Design the long middle piece of a connecting shaft inside a robot's forearm.

- It carries torque from a motor at the rear to a pinion at the front: 29 Nm at peak, up to 4,500 rpm.
- Datum: its rear end. The front end lies 1,116 mm ahead.
- A splined end piece is fixed permanently into each end, and is turned to suit. The splines support the shaft 46 mm beyond each end.
- A bearing with a 25 mm bore carries it 505 mm from the rear end, through a rubber bush at least 2 mm thick.
- It runs dry, among cables.
- Two per robot, 800 a year.

Whirling rules here, not strength. I choose precision steel tube, 20 mm outside with a 3 mm wall. In the 25 mm bearing that leaves 2.5 mm for the rubber.

Over the full 1,208 mm between splines it would whirl at about 2,000 rpm, under half the running speed. With the bearing, the longer span is 657 mm, and the limit rises to about 6,900 rpm. Solid bar of the same diameter weighs twice as much and whirls 18% sooner.

At 29 Nm the shear stress is 29,000 × 10 / 11,940 = 24 MPa, so S355 is ample. It also welds well, which suits end pieces that are plugged in and welded all round.

Precision tube needs no turning: it is sawn to 1,116 mm and left plain.

The part in FreeCAD (millimetres):

```python
"""Shaft tube."""

import FreeCAD as App
import Part
from FreeCAD import Vector

FOREARM_LENGTH = 1400
MOTOR_NOSE = 10
MOTOR_BORE = 38
FOREARM_BACK = -195
FOREARM_FRONT = FOREARM_LENGTH - 451
WRIST_BACK = FOREARM_FRONT - FOREARM_LENGTH
PLATE_THICK = 20
GEAR_ROOM_X = WRIST_BACK + PLATE_THICK
PINION_JOURNAL = 16
SPLINE_LENGTH = 26
SPLINE_NECK = 14
STUB_COLLAR = 6
SHAFT_TUBE = (20, 3)
STUB_LENGTH = SPLINE_LENGTH + SPLINE_NECK + STUB_COLLAR
SPRING_FITTED = 10
SHAFT_BACK = FOREARM_BACK + MOTOR_NOSE - MOTOR_BORE + SPRING_FITTED - FOREARM_LENGTH
SHAFT_FRONT = GEAR_ROOM_X - PINION_JOURNAL + 2 + SPLINE_LENGTH + SPLINE_NECK
SHAFT_TUBE_LENGTH = SHAFT_FRONT - SHAFT_BACK - 2 * STUB_LENGTH

outer = Part.makeCylinder(SHAFT_TUBE[0] / 2, SHAFT_TUBE_LENGTH)
bore = Part.makeCylinder(SHAFT_TUBE[0] / 2 - SHAFT_TUBE[1], SHAFT_TUBE_LENGTH)
part = outer.cut(bore)

result = part
Part.show(result)
```
